- Close one end of a pneumatic actuator's cylinder. The same cap should fit both ends.
- Datum: the bore axis at the housing's end face.
- Housing: end face 114 mm wide and 106 mm high, bore 83 mm, four M6 threads on a 72 mm square.
- Piston: its face comes to 1.5 mm inside the end face.
- Air gallery: a 4 mm hole, closed by a rubber plug flush with the end face, 29.5 mm below the axis and 38 mm to one side. It lies on the left at one end and on the right at the other. The cap must keep the plug from being blown out.
- Room: 48 mm outward from the end face.
- Air at up to 8 bar, 100,000 cycles; IP65.
- Two per actuator, 6,000 a year.

At 6,000 a year a die pays, so the cap is cast in A380. Only the joint face, its groove and the screw holes are machined.

The cap follows the housing's outline. Its flange is 9 mm thick, with a 12 mm step under the screw heads. A hollow 70 mm boss rises to 24 mm. The end walls are 4.5 mm. Even a flat, freely supported disc of that thickness would see only 1.24 × 0.8 × 41² / 4.5² = 82 MPa, against a yield of 160, and the raised boss is stiffer.

A groove 1.5 mm deep round the bore squeezes a 2 mm O-ring by a quarter. Air inside the ring pushes with 6,504 mm² × 0.8 MPa = 5.2 kN, or 1.3 kN a screw.

Pockets in the joint face take out the thick corners, which would otherwise shrink and turn porous. They leave solid metal behind the gallery plug on both sides, so one cap serves either end.

CAD program (CadQuery, mm):

```python
"""End cap."""

import cadquery as cq

DIE_STOCK = 0.5
HOUSING_H = 106
SIDE_Y = 48
NAMUR_Y = 57
BORE = 83
TOP = HOUSING_H / 2
CAP_SCREWS = 72
CAP_T, CAP_STEP, CAP_H, CAP_BOSS = 9, 12, 24, 70
CAP_GROOVE = (85.6, 91, 1.5)  # inside, outside, depth


def outline(*corners):
    """A face through the corners (u, v) or (u, v, radius)."""
    points = [c[:2] for c in corners]
    face = cq.Sketch().polygon(points + points[:1])
    for u, v, r in (c for c in corners if len(c) == 3):
        face = face.vertices(cq.selectors.NearestToPointSelector((u, v, 0))).fillet(r).reset()
    return face


def turned(profile):
    """The profile (radius, place along the axis) closed to the X axis and turned about it."""
    face = outline((0, profile[0][1]), *profile, (0, profile[-1][1]))
    return cq.Workplane("YX").placeSketch(face).revolve(360, (0, 0, 0), (0, 1, 0))


def drafted(sketch, height, angle, x):
    """The sketch drawn along X from the given place, narrowing by the draft angle."""
    return cq.Workplane("YZ", origin=(x, 0, 0)).placeSketch(sketch).extrude(height, taper=angle)


def housing_outline():
    half = [(24, TOP, 2), (26, 47.5, 2), (SIDE_Y, 44, 3), (SIDE_Y, 10, 2), (NAMUR_Y, 5.5, 2), (NAMUR_Y, -49, 2), (46, -50, 2), (43, -TOP, 2)]
    return outline(*half, *[(-y, z, r) for y, z, r in reversed(half)])


def end_cap_casting():
    step = cq.Sketch().rect(93, 87).vertices().fillet(7).reset()
    pockets = [  # leave a wall of 2 round the seal and a land behind the gallery plug
        outline((47.5, 6, 1), (54, 3, 1.5), (54, -46, 1.5), (42.3, -46, 1.5), (42.3, -27, 1), (39, -27, 1), (43.6, -19, 20), (47.5, -8, 20)),
        outline((45.5, 16, 1), (45.5, 41, 1), (42.3, 41, 1), (42.3, 29.5, 1), (38, 29.5, 1)),
        outline((29.5, 38, 1), (29.5, 44, 1), (23.5, 45, 2), (21.5, 50, 1), (-4, 50, 1), (17, 45, 1)),
        outline((29.5, -38, 1), (29.5, -43, 1), (39.5, -43, 1), (39.5, -50, 1), (-4, -50, 1), (17, -45, 1)),
    ]
    # the edges round the foot of the step
    step_foot = cq.selectors.BoxSelector((CAP_T - 0.1, -47, -44), (CAP_T + 0.1, 47, 44), boundingbox=True)
    casting = (
        drafted(housing_outline(), CAP_T + DIE_STOCK, 1.6, -DIE_STOCK)
        .union(drafted(step, CAP_STEP - CAP_T, 3, CAP_T))
        .edges(step_foot)
        .fillet(0.8)
        .union(turned([(CAP_BOSS / 2 + 2, CAP_T), (CAP_BOSS / 2 + 2, CAP_STEP), (CAP_BOSS / 2, CAP_STEP, 1), (CAP_BOSS / 2 - 0.6, CAP_H, 2)]))
        .cut(turned([(BORE / 2, -DIE_STOCK), (BORE / 2 - 0.7, CAP_STEP - 4.5, 1.5), (CAP_BOSS / 2 - 4, CAP_STEP - 4.5, 2), (CAP_BOSS / 2 - 5, CAP_H - 4.5, 2)]))
    )
    for sketch in pockets:
        pocket = drafted(sketch, 6.5, 4, -DIE_STOCK).faces(">X").edges().fillet(0.5)
        casting = casting.cut(pocket).cut(pocket.mirror("XZ"))
    return casting


inside, outside, depth = CAP_GROOVE
die_stock = cq.Workplane("YZ").rect(2 * HOUSING_H, 2 * HOUSING_H).extrude(-2 * DIE_STOCK)
groove = cq.Workplane("YZ").circle(outside / 2).circle(inside / 2).extrude(depth)
cap_screws = cq.Workplane("YZ").rarray(CAP_SCREWS, CAP_SCREWS, 2, 2).circle(6.6 / 2).extrude(CAP_STEP + 0.5)

result = end_cap_casting().cut(die_stock).cut(groove).cut(cap_screws)
```
